The robot's upper torso needs a front cover. It keeps fingers and dust away from the battery and comes off forwards when the pack is changed. x runs from the centre plane, y backwards, z up from the floor.

The frame's side ribs have outer faces at x ±109, with M3 threads at y −40, z 1298 and 1336. The battery's front is at y −51, up to z 1360. The back cover meets yours at y 30 and will follow your outline there. The belly cover's upper edge is at y −87, z 1295 in front, and falls to z 1241 at y 30. Shoulder motors 74 mm across come out sideways on the axis y 30, z 1420, and the moving arm brackets start at x ±158. The neck cowl is 150 mm wide at y 25 and half an ellipse before that, with its front at y −52, z 1462.

It works indoors, takes only knocks, and gets painted. 100 a year.

The cover comes off forwards, so I make that the mould's opening direction too. A shell 312 mm wide and about 265 mm high would take up much of a powder bed, so at 100 a year I accept a tool. PC-ABS is tough against knocks and paints well. The wall is 2.2 mm, with about 1.1° of draft from the seam.

The ribs' threads face sideways. Four tabs therefore run back along the ribs' outer faces, with 2.5 mm under each screw head. The screws go in through 6.4 mm holes in the side wall, which a slide on each side of the mould forms.

At the shoulders a 94 mm boss reaches x ±156, 2 mm short of the moving bracket. Its 78 mm opening leaves 2 mm round the motor. The lower edge hangs 5 mm over the belly cover, which hides the joint. A slim stepped slot, 182 mm long, crosses the chest. It is up to 4 mm wide and goes right through the wall, so alone it would let dust in just above the battery. After painting, a black plastic film of 196 x 27 mm is therefore glued behind it in one piece, about 7 mm past the slot all round.

The cowl's front is half an ellipse, so the neck opening's front is a half circle of 70 mm radius, which reaches y −49. A nearly square front would leave a gap up to 19 mm wide at each corner, where fingers and dust get in above the battery. The cowl also narrows as it rises: its front is at y −46.5 at z 1471, and it is 136 mm wide at z 1498, where the opening's edge lies in front and at the seam. An opening 2 mm outside the ellipse at z 1462 would therefore still leave about 8 mm; this one leaves 2 to 5 mm. That keeps fingers out but not dust, so after painting a strip of soft black foam, 3 mm thick, is glued under the edge. It stands 8 mm into the opening and rests against the cowl. The cover slides forwards at one height, so its edge passes above the cowl's wider foot. I ask the back cover's designer to start that cover's opening at x ±70 too.

CAD program (FreeCAD, mm):

```python
"""Chest cover."""

import math
import FreeCAD as App
import Part
from FreeCAD import Vector

SHOULDER_Y = 30
SHOULDER_Z = 1420
SIDES = {"left": 1, "right": -1}
CLEARANCE = {2: 2.4, 2.5: 2.9, 3: 3.4, 4: 4.5, 5: 5.5, 6: 6.6, 8: 9}
X, Y, Z = Vector(1, 0, 0), Vector(0, 1, 0), Vector(0, 0, 1)
ROTARY_M_GEAR = 74
RIB_X = 101
RIB_T = 8
CHEST_SCREWS = [(-40, 1298), (-40, 1336)]
WALL = 2.2
SEAM = 0.4
POST = 10
POST_FLOOR = 2.5
WELL = 6.4
DRAFT, TAB_DRAFT, TAB_TOUCH = 0.019, 0.01, 6  # slopes on the moulded covers; a tab meets the frame so far from its screw
FRONT = -1
CHEST_ROWS = [(1228, 16, [(0, -91), (48, -90), (94, -85), (122, -68), (134, -24), (134, 90), (110, 140), (0, 147)]),
              (1292, 16, [(0, -93), (50, -92), (102, -85), (126, -63), (144, -16), (144, 86), (116, 141), (0, 149)]),
              (1345, 16, [(0, -96), (52, -94.5), (104, -87), (130, -62), (151, -15), (151, 85), (118, 141), (0, 150)]),
              (1410, 16, [(0, -91), (52, -89.5), (104, -82), (132, -58), (153, -15), (153, 85), (118, 139), (0, 147)]),
              (1445, 16, [(0, -78), (52, -76.5), (100, -69), (128, -49), (153, -10), (153, 84), (118, 131), (0, 139)]),
              (1468, 16, [(0, -60), (48, -58.5), (86, -53), (120, -35), (151, 3), (151, 80), (118, 116), (0, 126)]),
              (1486, 14, [(0, -24), (32, -23), (58, -20), (90, -6), (112, 20), (112, 74), (86, 104), (0, 112)])]
COLLAR_ROWS = [(1460, 12, [(70, -62), (95, 0), (95, 78), (56, 119)]), (1502, 10, [(62, -54), (83, 0), (83, 74), (50, 110)])]
COLLAR_SIDE = [(-70, 1450), (130, 1450), (130, 1499), (22, 1501, 40), (-70, 1462)]
NECK_OPENING = [(70, -49, 70), (70, SHOULDER_Y), (76, 66, 30), (44, 103, 25)]  # its front is a half circle, close round the cowl at the height of the edge
CHEST_EDGE = [(-120, 1291), (-78, 1290, 8), (-40, 1240, 40), (SHOULDER_Y, 1236), (70, 1237, 60), (125, 1284, 20), (180, 1285)]  # lower edge of the chest, from the side
SHOULDER_BOSS, SHOULDER_BOSS_X, CHEST_SLOT_Z = 94, 156, 1376


def both_sides(half):
    """A symmetric outline from its half on the side of +u."""
    return [*half, *[(-p[0], *p[1:]) for p in reversed(half) if p[0]]]


def joined(bends):
    """A wire of arcs (start, middle, end) and sharp corners (point,), with straight lines between them."""
    edges = []
    for bend, following in zip(bends, bends[1:] + bends[:1]):
        if len(bend) == 3:
            edges.append(Part.Arc(*bend).toShape())
        if (bend[-1] - following[0]).Length > 1e-6:
            edges.append(Part.LineSegment(bend[-1], following[0]).toShape())
    return Part.Wire(edges)


def round_corner(before, corner, after, radius):
    if not radius:
        return (corner,)
    back, on = (before - corner).normalize(), (after - corner).normalize()
    half = back.getAngle(on) / 2
    leg = radius / math.tan(half)
    return corner + back * leg, corner + (back + on).normalize() * (radius / math.sin(half) - radius), corner + on * leg


def outline(points, radii):
    """A closed wire through points, each with its corner radius."""
    return joined([round_corner(points[k - 1], p, points[(k + 1) % len(points)], radii[k]) for k, p in enumerate(points)])


def prism(corners, axis, start, end):
    """Extrudes corners (u, v) or (u, v, corner radius): along X they are in (y, z), along Y in (x, z), along Z in (x, y)."""
    points = [Vector(start, c[0], c[1]) if axis is X else Vector(c[0], start, c[1]) if axis is Y else Vector(c[0], c[1], start) for c in corners]
    radii = [c[2] if len(c) > 2 else 0 for c in corners]
    return Part.Face(outline(points, radii)).extrude(axis * (end - start))


def inset(points, by):
    """The corners of an outline, moved inward."""
    pts = [Vector(p[0], p[1], 0) for p in points]
    turn = math.copysign(1, sum(a.cross(b).z for a, b in zip(pts, pts[1:] + pts[:1])))
    normals = [Z.cross(b - a).normalize() * turn for a, b in zip(pts, pts[1:] + pts[:1])]
    moved = [p + (normals[k - 1] + normals[k]) * (by / (1 + normals[k - 1].dot(normals[k]))) for k, p in enumerate(pts)]
    return [(m.x, m.y, *p[2:]) for m, p in zip(moved, points)]


def faceted(rows, wall=0, ends=(-1, -1)):
    """A body lofted through rows, with draft from the seam to the front. With wall, the room inside it, whose ends lie so far within the body's."""
    sections = []
    for k, (level, radius, half) in enumerate(rows):
        before, after = rows[max(k - 1, 0)], rows[min(k + 1, len(rows) - 1)]
        lean = sum(math.hypot(*b) - math.hypot(*a) for a, b in zip(before[2], after[2])) / len(half) / (after[0] - before[0])
        shift = ends[0] if k == 0 else -ends[1] if k == len(rows) - 1 else wall * math.tan(math.atan(lean) / 2)
        if wall:
            level += shift
        corners, end = inset(both_sides(half), wall), (k == 0) - (k == len(rows) - 1)
        widest = max(corners)[0]
        points = []
        for u, v in corners:
            draft = DRAFT * FRONT * (v - SHOULDER_Y)
            points.append(Vector(u * (1 - draft / widest), v, level + end * draft))
        sections.append(outline(points, [max(radius - wall, 1)] * len(points)))
    return Part.makeLoft(sections, True, True)


def chest_body(wall=0):
    end = SHOULDER_BOSS_X - wall
    collar = faceted(COLLAR_ROWS, wall).common(prism(inset(COLLAR_SIDE, wall), X, -100, 100))
    shoulders = Part.makeCylinder(SHOULDER_BOSS / 2 - wall, 400, Vector(-200, SHOULDER_Y, SHOULDER_Z), X)
    shoulders = shoulders.common(prism(both_sides([(end - DRAFT * FRONT * y, SHOULDER_Y + y) for y in (-60, 60)]), Z, 1300, 1500))
    return faceted(CHEST_ROWS, wall, (-1, wall)).fuse(collar).fuse(shoulders)


def chest_shell():
    shell = chest_body().cut(chest_body(WALL))
    # all that lies on the other cover's side of the seam
    shell = shell.cut(Part.makeBox(400, 200, 400, Vector(-200, SHOULDER_Y - SEAM / 2, 1200)))
    shell = shell.cut(prism(both_sides(NECK_OPENING), Z, 1440, 1540))
    shell = shell.cut(Part.makeCylinder((ROTARY_M_GEAR + 4) / 2, 400, Vector(-200, SHOULDER_Y, SHOULDER_Z), X))
    # what lies below the chest's lower edge
    return shell.cut(prism([*CHEST_EDGE, (CHEST_EDGE[-1][0], 1000), (CHEST_EDGE[0][0], 1000)], X, -200, 200))


def add_tabs(cover, within, thickness=POST_FLOOR + 0.2):
    """Tongues that run from a moulded cover along the frame's sides; their screws are reached through holes in the wall."""
    seat = RIB_X + RIB_T
    holes = []
    for s in SIDES.values():
        for y, z in CHEST_SCREWS:
            ends = []
            for along in (-POST / 2, 70):
                grown = TAB_DRAFT * (along + POST / 2)
                inner, outer = s * (seat + TAB_DRAFT * (TAB_TOUCH - along)), s * (seat + thickness + grown)
                low, high = z - POST / 2 - grown, z + POST / 2 + grown
                corners = [Vector(inner, y - along, low), Vector(outer, y - along, low), Vector(outer, y - along, high), Vector(inner, y - along, high)]
                ends.append(Part.makePolygon(corners + corners[:1]))
            cover = cover.fuse(Part.makeLoft(ends, True, True).common(within))
            holes.append(Part.makeCylinder(CLEARANCE[3] / 2, POST_FLOOR + 1, Vector(s * (seat - 1), y, z), X * s))
            holes.append(Part.makeCylinder(WELL / 2, 120, Vector(s * (seat + POST_FLOOR), y, z), X * s))
    for hole in holes:
        cover = cover.cut(hole)
    return cover


z = CHEST_SLOT_Z
slot = [(20, z - 2.5), (50, z - 1), (54, z + 2), (74, z + 4), (91, z + 9), (91, z + 10.5), (73, z + 7), (52, z + 5.5), (48, z + 2.5), (20, z + 1)]
cover = chest_shell()
cover = add_tabs(cover, faceted(CHEST_ROWS, 1))
cover = cover.cut(prism(both_sides(slot), Y, -110, -70))  # one slot across the chest; a black film of 196 x 27 is glued behind it

result = cover.removeSplitter()
Part.show(result)
```
